Background: a charm-sized robot has a hollow head and a hollow body, each split into front and rear shells in the plane y 0. This part joins them rigidly. Heights are from the body's lowest point, in mm.

- Body roof: flat seats at z 34.5 (inside) and z 37.4 (outside).
- Head's chin: flat seats at z 38.9 (outside) and z 41.7 (inside). The gap between roof and chin must stay even.
- Both have an opening 12.1 across and 11.1 front to back, half in each shell. Seats have room for 16 across, except the chin's outside one: it ends at about y 3, and behind that the chin curves up, to z 39.5 at y 8.
- The main board's rear face, at y −7, comes down to z 43.5.
- The head's front shell must remain removable.
- Loads, with the head held: 70 N at the bottom of the body, and 70 N at an arm's tip, 34 from the middle.
- No wires pass. 100,000 a year.

The pull at the bottom of the body decides the section: 70 N × 39 mm = 2.7 N m at the chin. A tube of 12 × 11 mm with 2 mm walls has a section modulus of about 200 mm³, so it sees 14 MPa. The arm's 2.4 N m of twist adds about 7 MPa in shear. ABS carries both and can be solvent-bonded to ABS shells, here to the body and the head's rear shell only.

The nearly square form stops the head turning, even without the bond. Flanges 16 mm across and 2 mm thick lie inside the roof and inside the chin, trapped as the shells close. A third, 1.4 mm thick, sets the gap, and with the flange inside the chin keeps it even: the chin bears on it at the sides, near the parting. In front, the draft of both leaves the chin 0.2 mm clear of its edge, and at the back the chin curves up to 0.8 mm clear. The two end flanges are cut flat at y −6.7 to clear the main board.

It is injection moulded, parted lengthwise, with one slide for the bore. The bore is there to keep the walls even. The flanges thin slightly away from the parting, for draft.

CAD program (CadQuery, mm):

```python
"""Neck spigot."""

import math
import cadquery as cq

WALL = 2.0
CORE_DRAFT = 0.6
BOND = 0.05
NECK_W, NECK_L, NECK_CORNER, NECK_FLANGE_D, NECK_FLANGE_T = 12, 11, 1, 16, 2
NECK_FLANGE_FRONT = 6.7  # the end flanges have a flat in front, to clear the main board
NECK_SEATS = (34.5, 37.4, 38.9, 41.7)  # flat seats for the flanges: under and on the body's roof, under and on the chin


def tan(degrees):
    return math.tan(math.radians(degrees))


def neck_prism(z0, z1):
    """Nearly square, so that the neck can't turn; its sides have draft from the seam."""
    w, long = NECK_W / 2, NECK_L / 2
    end = w - long * tan(CORE_DRAFT)
    return (
        cq.Workplane("XY", origin=(0, 0, z0))
        .polyline([(w, 0), (end, long), (-end, long), (-w, 0), (-end, -long), (end, -long)])
        .close()
        .extrude(z1 - z0)
        .edges("|Z")
        .filter(lambda e: abs(e.Center().y) > 1)
        .fillet(NECK_CORNER)
    )


NECK_FOOT, NECK_TOP = NECK_SEATS[0] - BOND - NECK_FLANGE_T, NECK_SEATS[3] + BOND + NECK_FLANGE_T


def neck_bore():
    height = NECK_TOP - NECK_FOOT
    w, long = NECK_W - 2 * WALL, NECK_L - 2 * WALL
    lean = height * tan(CORE_DRAFT)
    foot = cq.Sketch().rect(w - 2 * lean, long - 2 * lean).vertices().fillet(NECK_CORNER - lean)
    top = cq.Sketch().rect(w, long).vertices().fillet(NECK_CORNER)
    return (
        cq.Workplane("XY", origin=(0, 0, NECK_FOOT))
        .placeSketch(foot, top.moved(cq.Location(cq.Vector(0, 0, height))))
        .loft(ruled=True)
    )


def neck_flange(low, high):
    """Round, and thinner by its draft away from the seam."""
    reach = NECK_FLANGE_D  # well past the rim, which the cylinder trims
    lean = reach * tan(CORE_DRAFT)
    rim = cq.Workplane("XY").circle(NECK_FLANGE_D / 2).extrude(2 * high)
    return (
        cq.Workplane("YZ")
        .polyline([
            (0, low), (reach, low + lean), (reach, high - lean),
            (0, high), (-reach, high - lean), (-reach, low + lean),
        ])
        .close()
        .extrude(reach, both=True)
        .intersect(rim)
    )


front = (
    cq.Workplane("XZ", origin=(0, -NECK_FLANGE_FRONT, 0))
    .rect(2 * NECK_FLANGE_D, 4 * NECK_TOP)
    .extrude(NECK_FLANGE_D)
)

result = (
    neck_prism(NECK_FOOT + 1, NECK_TOP - 1)
    .union(neck_flange(NECK_FOOT, NECK_FOOT + NECK_FLANGE_T))
    .union(neck_flange(NECK_TOP - NECK_FLANGE_T, NECK_TOP))
    .cut(front)
    .union(neck_flange(NECK_SEATS[1] + BOND, NECK_SEATS[2] - BOND))  # sets the gap under the chin
    .cut(neck_bore())
)
```
